- The turning outer ring of a robot's wrist joint. It passes the joint's torque from the gear's flange to the next link.
- Datum: the joint's plane; heights run toward the next link.
- A crossed roller bearing, 46 mm outside and 5 wide, sits from 10 to 15. Its outer ring turns with this piece.
- The flange, 57.5 across, seats at 19 with six M2.5 screws on a 52 mm circle. Its spigot enters the 46 mm bore and holds the bearing down.
- The fixed housing's neck, 41 across, passes through below the bearing. Its rim comes to 0.5 below the datum.
- The link's end has a 58 mm bore and must stop at 1.5. It brings six radial M3 screws at 5.5, and a slot for a 3 mm dowel at 3.5, midway between two screws.
- Loads: 7 N m of torque, 8 N m of tilt.
- Nine a year.

Bearing seat, flange face and link seat must run true to each other, so this is a turned part, from 6061 bar, drilled afterwards and anodised.

The outside is 57.96, a sliding fit of 0.04 in the link. A rim 61 across and 1 mm thick stops the link at 1.5, and its lower face stays 1 mm clear of the fixed housing. Inside, the 46 mm bore runs from the flange's face down to a shoulder at 10. Bearing and spigot share that bore, so the flange centres itself and clamps the outer ring. Below the shoulder the bore is 42.5, clear of the neck by 0.75.

The wall beside the bearing is 6 mm, and the M2.5 threads sit in its middle. They are 5.5 deep and end well above the radial M3 holes.

Torque is no burden: 7 N m at 29 mm is 241 N, or 40 N on each radial screw. The 3 mm dowel hole, 3.5 deep, only sets the link's angle.

The model, in build123d:

```python
"""Small output ring."""

import math
from types import SimpleNamespace
from build123d import *

LINK_GAP, LINK_PLAY, RADIAL_Z, RADIAL_SCREWS = 0.5, 0.04, 5.5, 6
SEAT_RIM = 1.5
SEAT_Z = 1.5
CLOCK_DOWEL = (3, 6)
CLOCK_Z = 3.5
CLOCK_HOLE = 3.5
SMALL = SimpleNamespace(name="Small", link=64, band=69, band_w=20, d=58, ferrule=15.5, radial=8, ratio=110,
                        spline=40, spline_w=5, spline_pcd=35, spline_screw=(2.5, 10), pitch=27.9, boss=18.5, boss_t=4.5, boss_bore=8, boss_pcd=13, cup_screw=(2, 12), hub=14, set_screw=(2, 3),
                        neck=41, bearing=(35, 46, 5), thread=35, cavity=29.5, flange_pcd=52, flange_screw=(2.5, 8), pilot=44, motor_pcd=51.5, motor_screw=(2.5, 8),
                        stator=38, stack=6, overhang=3, gap=24, rotor=18, can=45, recess=34, shaft_bearing=(8, 12, 3.5), board_pcd=39.5,
                        spoke=3, spoke_end=19.25, slip_ring=19, lead=2.2, lead_socket=(12, 2.8), flat_socket=16)
NECK_Z = 8
RACE_Z = 10
FLANGE_Z = 19
FLANGE_T = 3.5
PITCH = {1.6: 0.35, 2: 0.4, 2.5: 0.45, 3: 0.5, 4: 0.7, 5: 0.8, 6: 1, 8: 1.25}
DOWN = (Align.CENTER, Align.CENTER, Align.MAX)


def polar(r, angle):
    return r * math.cos(math.radians(angle)), r * math.sin(math.radians(angle))


def circle_of(pcd, count, z=0, start=0):
    return [Pos(*polar(pcd / 2, start + k * 360 / count), z) for k in range(count)]


def round_about(d, count, z, start=0):
    """Places on a cylinder, their z pointing outward."""
    return [Rot(0, 0, start + k * 360 / count) * Pos(d / 2, 0, z) * Rot(0, 90, 0) for k in range(count)]


def chamfered(points):
    """A closed outline; a corner with a third number is chamfered by it."""
    out = []
    for k, (u, v, *c) in enumerate(points):
        for other in (points[k - 1], points[(k + 1) % len(points)]) if c else ():
            share = c[0] / math.dist((u, v), other[:2])
            out.append((u + (other[0] - u) * share, v + (other[1] - v) * share))
        out += [] if c else [(u, v)]
    return out


def outline(points, plane=Plane.XY):
    """A sketch through the points; a corner with a third number is rounded by it."""
    with BuildSketch(plane) as sketch:
        with BuildLine():
            Polyline(*[p[:2] for p in points], close=True)
        make_face()
        for u, v, radius in (p for p in points if len(p) > 2):
            fillet(sketch.vertices().sort_by_distance((u, v, 0))[0], radius)
    return sketch.sketch


def turn(profile, mode=Mode.ADD):
    revolve(outline(chamfered(profile), Plane.XZ), Axis.Z, mode=mode)


def bore(d, depth):
    Cylinder(d / 2, depth, align=DOWN, mode=Mode.SUBTRACT)


def tap(d, depth):
    """A blind thread, drilled three pitches deeper."""
    bore(d, depth)
    bore(d - PITCH[d], depth + 3 * PITCH[d])


def race(s):
    """The output bearing's inner and outer radius, the radius between its rings, and its far face."""
    inside, outside, wide = s.bearing
    return inside / 2, outside / 2, (inside + outside) / 4, RACE_Z + wide


def flange_screws(s, z):
    return circle_of(s.flange_pcd, 6, z, 30)


def clock_dowel(s, side):
    """The mouth of its hole in the gear housing, for -1, or in the output ring."""
    return round_about(s.d, 1, side * CLOCK_Z, -90 * side)[0]


def output_ring_profile(s):
    _, outer, middle, _ = race(s)
    r, rim, lip = (s.d - LINK_PLAY) / 2, s.d / 2 + SEAT_RIM, min(middle + 1.2, s.neck / 2 + 0.75)
    throat = [(lip, NECK_Z + 0.5), (s.neck / 2 + 0.75, NECK_Z + 0.5)] if lip < s.neck / 2 + 0.75 else []
    return [(s.neck / 2 + 0.75, LINK_GAP, 0.3), (rim, LINK_GAP), (rim, SEAT_Z), (r, SEAT_Z), (r, FLANGE_Z, 0.3), (outer, FLANGE_Z, 0.4), (outer, RACE_Z), (lip, RACE_Z), *throat]


s = SMALL

with BuildPart() as ring:
    turn(output_ring_profile(s))
    with Locations(*flange_screws(s, FLANGE_Z)):
        tap(s.flange_screw[0], s.flange_screw[1] - FLANGE_T + 1)
    with Locations(*round_about(s.d, RADIAL_SCREWS, RADIAL_Z)):
        bore(3, (s.d - s.neck) / 2)
    with Locations(clock_dowel(s, 1)):
        bore(CLOCK_DOWEL[0], CLOCK_HOLE)

result = ring.part
```
